This gear sits on a servo motor and drives the wheel that turns a robot about its upright axis.

Distances are along the shaft from the motor's mounting face.

- Shaft: 35 mm, from a shoulder at 8 to its end at 65, with a key 10 mm wide and 45 mm long.
- Wheel: module 3, 88 teeth, 20° pressure angle, its teeth from 39 to 65. The centres are 165 mm apart.
- The motor goes in with the gear on it, through an 84 mm hole in a deck that ends at 33.
- Torque: 19 N m continuous, 57 N m at peak, in both directions, at up to 2,350 rpm.
- It runs in grease and must not creep along the shaft.
- 150 a year.

The centre distance fixes the teeth: 2 × 165 / 3 − 88 = 22. Over the tips that is 72 mm, which passes the 84 mm hole.

The toothed part is 23 mm wide and lies from 36 to 59, so it clears the deck by 3 mm and covers the wheel over 20 mm. At peak the teeth carry 57 / 0.033 = 1,730 N, about 87 MPa at their roots. Small teeth that reverse all day wear before they break, so I use 16MnCr5, hobbed and case-hardened, with the bore ground afterwards.

A boss of 54 mm runs back to the motor's shoulder and sets the gear's place. It is smaller than the 58.5 mm root circle, so the hob runs out freely. The keyway is broached right through. A set screw across from the key, in the boss, stops the gear from creeping.

The model, in CadQuery:

```python
"""J1 pinion, the gear on the motor of the upright axis.

z = 0 is the free end of its teeth, 59 mm from the motor's mounting face; z runs back toward the motor, to the shaft's shoulder at z = 51.
"""

import math
import cadquery as cq

LEAD_IN = 0.5


def polar(radius, angle):
    return radius * math.cos(math.radians(angle)), radius * math.sin(math.radians(angle))


J1_GEARS = (3, 22, 88)  # module, pinion, wheel
LARGE_KEY = (10, 3.3)  # width, depth of its way in the hub
SET_SCREW = (6, 6)  # ISO 4026
BACKLASH = 0.06  # taken off each tooth
PRESSURE_ANGLE = 20


def half_tooth(module, teeth, radius):
    """Half the angle that an involute tooth covers at a radius, in degrees."""
    pitch, pressure = module * teeth / 2, math.radians(PRESSURE_ANGLE)
    roll = math.acos(min(1, pitch * math.cos(pressure) / radius))
    return math.degrees((math.pi * module - 2 * BACKLASH) / 4 / pitch + math.tan(pressure) - pressure - math.tan(roll) + roll)


def tooth_gap(module, teeth):
    """Points (radius, angle from the gap's middle) up one flank of a gap."""
    pitch = module * teeth / 2
    root, base, tip = pitch - 1.25 * module, pitch * math.cos(math.radians(PRESSURE_ANGLE)), pitch + 1.2 * module
    return [(r, 180 / teeth - half_tooth(module, teeth, r)) for r in (root, base, (2 * base + tip) / 3, tip)]


def outside_d(module, teeth):
    return module * (teeth + 2)


module, teeth = J1_GEARS[:2]
tip_r, face_width = outside_d(module, teeth) / 2, 23
hub_r, length = 54 / 2, 51
bore_r = 35 / 2

# The turned blank, each proud corner broken
result = (
    cq.Workplane("XZ")
    .polyline([
        (tip_r - LEAD_IN, 0),
        (tip_r, LEAD_IN),
        (tip_r, face_width - LEAD_IN),
        (tip_r - LEAD_IN, face_width),
        (hub_r, face_width),
        (hub_r, length - LEAD_IN),
        (hub_r - LEAD_IN, length),
        (bore_r + LEAD_IN, length),
        (bore_r, length - LEAD_IN),
        (bore_r, LEAD_IN),
        (bore_r + LEAD_IN, 0),
    ])
    .close()
    .revolve(360, (0, 0, 0), (0, 1, 0))
)

# Thread for the set screw in the hub, across from the key
set_screw = (
    cq.Workplane("YZ", origin=(-hub_r - LEAD_IN, 0, 37))
    .circle(SET_SCREW[0] / 2)
    .extrude(hub_r - bore_r + 1 + 2 * LEAD_IN)
)
result = result.cut(set_screw)

# Keyway
key_width, key_depth = LARGE_KEY
keyway = cq.Workplane("XY").box(bore_r + key_depth, key_width, length + 2, centered=(False, True, False)).translate((0, 0, -1))
result = result.cut(keyway)

# Spur teeth; a tooth stands on +x
flank = tooth_gap(module, teeth)
left, right = ([polar(r, side * angle) for r, angle in flank] for side in (1, -1))
gap = (
    cq.Workplane("XY", origin=(0, 0, -1))
    .moveTo(*left[0])
    .lineTo(*left[1])
    .threePointArc(left[2], left[3])
    .lineTo(*right[3])
    .threePointArc(right[2], right[1])
    .lineTo(*right[0])
    .close()
    .extrude(face_width + 2)
)
for k in range(teeth):
    result = result.cut(gap.rotate((0, 0, 0), (0, 0, 1), 360 * (k + 0.5) / teeth))
```
